Design the shaft of a small drone motor that turns at up to 50,000 rpm. Heights run from the motor's mounting face toward the propeller, in mm. Two ball bearings, with bores between 1.992 and 2.000, sit at 0.3 to 2.8 and 6.5 to 9.0, and the shaft has to slide through them by hand for repairs. A rotor cap with a reamed 2 mm bore sits at 9.0 to 12.5 and must stay on for good. Beyond it the propeller centres on a 1.5 mm spigot, 4 long. At the other end a 0.2 shim and an E-clip, 0.4 thick for a 1.5 groove, keep the rotor in; the shaft may stand out up to 1.5 there. The propeller's 2.8 N of lift pushes the cap toward the bearings. There are four motors in each of 5,000 drones a year.

Two fits on nearly the same diameter decide this shaft: it slides in the bearings and is pressed in the cap. It is turned from 420 stainless wire, hardened, then ground all along, since turning alone doesn't hold microns.

The journal is 1.992 mm, ground to h6. Against the bearings' bores that leaves 0 to 14 µm, so it goes in by hand and hardly rattles. From 9.2 mm upward the seat grows to 2.016 mm, a 16 µm press in the cap's nominal bore, with a short lead-in at its end. The step lies above the upper bearing, so the larger diameter never has to pass through.

The 1.5 mm spigot follows, 4 mm long. The clip's groove is 0.45 mm wide and ends at 0.1 mm, exactly one shim below the lower bearing. Lift pushes the other way, so the clip carries only the loose rotor. The whole shaft is 17.5 mm long.

CAD program (build123d, mm):

```python
"""Motor shaft. Groove for a DIN 6799 clip, journal for two MR52 bearings, press seat, and the propeller's spigot of 1.5 x 4."""

import math
from build123d import *

BASE_L = 9
BEARING_ID = 2
BEARING_W = 2.5
SHAFT_PRESS, SHAFT_LEAD = 0.016, 0.15  # s6 in the cap's reamed H7 bore, and its lead-in
JOURNAL_D = BEARING_ID - 0.008  # ground h6 under the bearings' smallest bore, so that the rotor slides in and out by hand
BEARING_Z = (0.3, BASE_L - BEARING_W)
PROP_SEAT = 12.5
SHAFT_D, SHAFT_Z, SHAFT_SEAT, SPIGOT_D, SPIGOT_L, GROOVE_D, SHIM_T, CLIP_T = 2, -1, 9.2, 1.5, 4, 1.5, 0.2, 0.4


def closed(runs):
    """The face inside runs of one point (a corner) or three (an arc), joined by straight lines."""
    edges = []
    for run, following in zip(runs, runs[1:] + runs[:1]):
        if len(run) == 3:
            edges.append(Edge.make_three_point_arc(*run))
        if (following[0] - run[-1]).length > 1e-6:
            edges.append(Edge.make_line(run[-1], following[0]))
    return Face(Wire(edges))


def outline(corners):
    """The face inside corners (u, v) or (u, v, radius)."""
    if sum(a[0] * b[1] - a[1] * b[0] for a, b in zip(corners, corners[1:] + corners[:1])) < 0:
        corners = corners[::-1]
    points, runs = [Vector(*c[:2]) for c in corners], []
    for k, (p, corner) in enumerate(zip(points, corners)):
        if len(corner) < 3:
            runs.append((p,))
            continue
        a, b = (points[k - 1] - p).normalized(), (points[(k + 1) % len(points)] - p).normalized()
        half, r = math.radians(a.get_angle(b)) / 2, corner[2]
        runs.append((p + a * (r / math.tan(half)), p + (a + b).normalized() * (r / math.sin(half) - r), p + b * (r / math.tan(half))))
    return closed(runs)


def spin(section):
    """The section (radius, z) of a turned shape."""
    return Plane.XZ * outline(section)


r, seat, groove, end = JOURNAL_D / 2, (SHAFT_D + SHAFT_PRESS) / 2, BEARING_Z[0] - SHIM_T, PROP_SEAT + SPIGOT_L
with BuildPart() as shaft:
    revolve(spin([(0, SHAFT_Z), (r - 0.15, SHAFT_Z), (r, SHAFT_Z + 0.15), (r, groove - CLIP_T - 0.05), (GROOVE_D / 2, groove - CLIP_T - 0.05), (GROOVE_D / 2, groove), (r, groove), (r, SHAFT_SEAT),
                  (seat, SHAFT_SEAT), (seat, PROP_SEAT - SHAFT_LEAD), (seat - SHAFT_LEAD, PROP_SEAT), (SPIGOT_D / 2, PROP_SEAT), (SPIGOT_D / 2, end - 0.15), (SPIGOT_D / 2 - 0.15, end), (0, end)]), Axis.Z)

result = shaft.part
```
